- Job: the hand-turned bayonet nut that locks an ST fibre plug to its adapter by a push and a clockwise turn of 40 to 90°.
- Datum: the spring shoulder on the plug's barrel; plus is toward the cord.
- Barrel: Ø5.25 ahead of the datum, Ø4.0 behind it. A key 1.0 wide reaches 3.4 from the axis and ends at the datum.
- Spring: Ø5.4 outside, from 0 to +6.6 at rest, 2.9 N/mm, never to be pressed below 4 mm.
- A retaining clip, Ø7.0, has its front face at +7.4. A Ø7.1 boot starts at +8.2.
- Adapter: enters a 7.1 bore. Two opposite Ø1.5 pins have their centres at −2.15 when mated, with the nut 1.0 forward of rest.
- A 50 N pull on the cord ends in this nut.
- Adapters stand at 14 mm centres, and fingers must fit between.
- 200,000 a year at low cost; tools take two side slides at most.

Milling bayonet slots into 200,000 turned nuts costs too much, so this is a zinc die casting, tumbled and plated with copper and nickel. The 7.1 bore is cast at 7.13 at its narrowest, to leave room for the plating, and widens with draft toward the mouth.

Two side slides form the slots, whose walls run parallel to the pull. The entry is 2.05 wide for the 1.5 pins. Pushed 2.3 forward, the nut carries its tongues 0.4 past the pins. After about 50° of turn the spring draws it back 1.3 and the pins sit in the notches.

An inner shoulder meets the barrel's key at 2.3 of travel, so the spring stops at 4.3 long. The same shoulder carries a hard pull on the cord. Behind it a 0.8 lip, bored 4.25, sits between spring and retaining clip. A recess of 7.5 clears clip and boot.

The front wall is 0.6. Thirty-six straight ribs, 9.7 across, give grip, draw from the die and leave 4.3 to the next nut.

CAD program (CadQuery, mm):

```python
"""ST nut. z runs from 0 at the nut's front toward the cord; with the nut at rest, the datum on the barrel lies at z = 4."""

from math import cos, radians, sin, tan
import cadquery as cq

NUT_BORE = 7.1
PLATING = 0.03  # copper and nickel take this off the bore's diameter, so it is cast with room for them
SLOT_HALF, SLOT_Z, TONGUE_HALF, TONGUE_Z, NOTCH_Z = 2.6, 5.0, 0.55, 3.0, 2.1
NUT_TRAVEL = 2.3
SHOULDER_Z = 4.0
RING_Z = 11.4
SPRING_BORE, LIP_BORE, LIP_Z, RECESS_D, STOP_Z = 5.7, 4.25, 10.6, 7.5, SHOULDER_Z + NUT_TRAVEL
NUT_L, NUT_D, BAND_D, NUT_DRAFT = 12.5, 8.55, 9.1, 1.0
KNURL_Z, KNURL_L, KNURL_D, KNURL_DEPTH, KNURLS = 6.5, 3.6, 9.7, 0.25, 36


def spin(profile):
    """Revolves a profile, closed to the axis at both ends."""
    points = [(0, profile[0][1]), *[(d / 2, z) for d, z in profile], (0, profile[-1][1])]
    return cq.Workplane("XZ").polyline(points).close().revolve(360, (0, 0, 0), (0, 1, 0))


def draft_over(depth, angle=NUT_DRAFT):
    """What draft adds to a diameter."""
    return 2 * depth * tan(radians(angle))


NUT_ROOM = [(NUT_BORE + PLATING + draft_over(STOP_Z), 0), (NUT_BORE + PLATING, STOP_Z), (SPRING_BORE + draft_over(LIP_Z - STOP_Z, 2), STOP_Z), (SPRING_BORE, LIP_Z),
            (LIP_BORE + draft_over(RING_Z - LIP_Z, 2), LIP_Z), (LIP_BORE, RING_Z), (RECESS_D, RING_Z), (RECESS_D + draft_over(NUT_L - RING_Z, 3), NUT_L)]


def bayonet_slot():
    """Entry, cross leg and notch, drawn out along +y."""
    path = [(SLOT_HALF, -1), (SLOT_HALF, SLOT_Z), (-SLOT_HALF, SLOT_Z), (-SLOT_HALF, NOTCH_Z), (-TONGUE_HALF - 0.3, NOTCH_Z),
            (-TONGUE_HALF, TONGUE_Z), (TONGUE_HALF, TONGUE_Z), (TONGUE_HALF, -1)]
    cutter = cq.Workplane("XZ").polyline(path).close().extrude(-3 * NUT_D)
    cutter = cutter.edges("|Y").edges(">>Z[2]").fillet(0.4)  # tongue
    return cutter.edges("|Y").edges(">>Z[1] or >>Z[-1]").fillet(0.7)  # notch and floor


def knurl_points(d):
    """Outline of the knurl at one height."""
    rib = [(d / 2, -0.2), (d / 2, 0.2), (d / 2 - KNURL_DEPTH, 0.5)]  # radius, share of the pitch
    turns = [(r, radians(360 * (k + share) / KNURLS)) for k in range(KNURLS) for r, share in rib]
    return [(r * cos(a), r * sin(a)) for r, a in turns]


knurl_end = KNURL_Z + KNURL_L
body = spin([(NUT_D - 0.2, 0), (NUT_D, 0.1), (NUT_D + draft_over(KNURL_Z), KNURL_Z), (BAND_D, KNURL_Z + 0.3), (BAND_D, knurl_end),
             (BAND_D - draft_over(NUT_L - knurl_end), NUT_L - 0.3), (BAND_D - 0.6, NUT_L)])
knurl = (
    cq.Workplane("XY", origin=(0, 0, KNURL_Z))
    .polyline(knurl_points(KNURL_D - draft_over(KNURL_L))).close()
    .workplane(offset=KNURL_L)
    .polyline(knurl_points(KNURL_D)).close()
    .loft(ruled=True)
)
slot = bayonet_slot()

result = (
    body.union(knurl)
    .cut(spin(NUT_ROOM))
    .cut(slot)
    .cut(slot.rotate((0, 0, 0), (0, 0, 1), 180))
)
```
